Just inboard of each motor of our folding drone, two clamp lugs point down from the arm. They are hard and square, and they catch hands and van floors when the machine is handled. Please cover them.

Heights count down from the arm's axis. The lugs are 40 mm long, 7 mm thick and 40 mm over their outer faces, with a 26 mm gap between them. They end at 47 mm. Above 37.5 mm they are longer, by 2 mm inboard and by 9 mm toward the motor, so nothing past their ends may reach higher than that. Two screws cross them 39 mm down, 10 mm from each end. On one side their heads stand out, 8.5 mm across and 5 mm high; on the other side they end flush.

The cover goes on from below, after the screws are tight, and must stay on in flight. Knocks, sun and rain are its daily life; 1,200 a year.

What's wanted is a soft shoe that takes knocks, so I press it in EPDM in a two-plate mould.

It is 44 x 48 mm outside and reaches from 38 to 54 mm below the axis, so it holds the lowest 9 mm of the lugs. Under them the rubber is 7 mm thick, because that is where a knock lands. Between the lugs nothing bears on it, and the floor is hollowed to 3 mm. With a closed floor, rain could fill this hollow with about 13 ml of water, which would then stand round the clamp's screws, so a hole of 6 mm through the middle of the floor drains it.

The walls are 4 mm at the lugs' faces and 2 mm at their ends. On the side of the screw heads, two slots 10 mm wide open upward, so the shoe slides past the 8.5 mm heads. The other side stays closed.

Corners are rounded by 4 mm and the lower edge by 3 mm. The cap is bonded on, since grip alone might not hold it in flight.

The model, in CadQuery:

```python
"""Clamp cap. A rubber bumper over the lugs of the motor's clamp.
The origin is where the motor's axis crosses the arm's; x runs outward along the arm and z up."""

import cadquery as cq

MOUNT_LUG = 40
MOUNT_PINCH_Z = -39
LUG_X = (-147, -107)
LUG_LOW = -47
CAP_WALL = 2
CAP_Z_SPAN = (-54, -38)
DRAIN_D = 6  # lets the rain out of the hollow between the lugs
MOUNT_PINCH_X = (LUG_X[0] + 10, LUG_X[1] - 10)

LUG_LENGTH = LUG_X[1] - LUG_X[0]
LUG_MIDDLE = sum(LUG_X) / 2


def block(length, width, low, high):
    """A block centred on the lugs, from low to high."""
    return cq.Workplane("XY", origin=(LUG_MIDDLE, 0, low)).box(
        length, width, high - low, centered=(True, True, False)
    )


def clamp_cap_body():
    return (
        block(LUG_LENGTH + 2 * CAP_WALL, MOUNT_LUG + 4 * CAP_WALL, *CAP_Z_SPAN)
        .edges("|Z")
        .fillet(4)
        .faces("<Z")
        .edges()
        .fillet(3)
    )


drain = (
    cq.Workplane("XY", origin=(LUG_MIDDLE, 0, CAP_Z_SPAN[0]))
    .circle(DRAIN_D / 2)
    .extrude(4, both=True)
)

# Slots for the pinch screws, open at the top, through the wall on the +y side
pinch_slots = (
    cq.Workplane("XZ")
    .pushPoints([(x, MOUNT_PINCH_Z / 2) for x in MOUNT_PINCH_X])
    .slot2D(10 - MOUNT_PINCH_Z, 10, 90)
    .extrude(-MOUNT_LUG)
)

result = (
    clamp_cap_body()
    .cut(block(LUG_LENGTH, MOUNT_LUG, LUG_LOW, 0))
    .cut(block(LUG_LENGTH, MOUNT_LUG - 2 * 7, CAP_Z_SPAN[0] + 3, 0))
    .cut(drain)
    .cut(pinch_slots)
)
```
